Rain can run down the hollow shaft of a drone's upper rotor motors and reach the bearings and wiring below. The opening has to be closed for good.

Requirements, measured from the rotor's axis and the flat crown of its hub:
- The opening is a plain 21 mm bore, more than 20 mm deep, with nothing in it.
- The crown round it is flat to a diameter of 44.3 mm and rounded off beyond.
- The hub turns at 2,500 rpm, so the closure must sit centred and can't work loose.
- Sun, rain, pesticide and hosing.
- It is never removed in service.
- 80,000 a year, four on each aircraft.

Since nobody takes it off again, the cap needs no clips or screws: it is bonded with sealant, which also keeps the water out. ASA stands sunlight without paint, and moulding suits 80,000 a year.

A 20.8 mm spigot, 6 mm deep, centres the cap in the bore and leaves 0.1 mm all round for sealant. If it sits off centre by that whole gap, about 6 g at 262 rad/s pulls with 0.006 × 0.0001 × 262² = 0.04 N, which doesn't matter.

The 44 mm flange covers the flat of the crown, so the bond is 11.5 mm wide all round. The top is a low dome, 4.5 mm high, which falls to 1.5 mm near the edge and sheds water. The spigot is hollow, with walls of 1.6 to 1.8 mm, and the hollow runs 2 mm up into the dome, so the middle is 2.5 mm thick.

CAD program (FreeCAD, mm):

```python
"""Hub cap. A dome, bonded on with sealant, that keeps rain out of an upper motor's hollow shaft."""

from math import atan2, cos, sin, tan

import FreeCAD as App
import Part
from FreeCAD import Vector

CLAMP_BORE = 21
HUB_CAP_D, HUB_CAP_H = 44, 4.5

r, plug = HUB_CAP_D / 2, CLAMP_BORE / 2 - 0.1

# The dome's shoulder, an arc tangent to the flat top and to the slope
bend = 30
slope = atan2(HUB_CAP_H - 1.5, 8.9)
run = bend * tan(slope / 2)
x, z = r - 9 - run, HUB_CAP_H - bend
start = Vector(x, 0, HUB_CAP_H)
middle = Vector(x + bend * sin(slope / 2), 0, z + bend * cos(slope / 2))
end = Vector(x + bend * sin(slope), 0, z + bend * cos(slope))
shoulder = Part.Arc(start, middle, end).toShape()

# Half section (radius, z) of a round piece
corners = [(r - 0.1, 1.5), (r, 0), (plug, 0), (plug - 0.06, -5.5), (plug - 0.5, -6), (plug - 1.6, -6), (plug - 1.8, 2), (0, 2), (0, HUB_CAP_H)]
outline = Part.makePolygon([end] + [Vector(a, 0, b) for a, b in corners] + [start])
profile = Part.Face(Part.Wire([shoulder] + outline.Edges))

cap = profile.revolve(Vector(0, 0, 0), Vector(0, 0, 1), 360)

result = cap
Part.show(result)
```
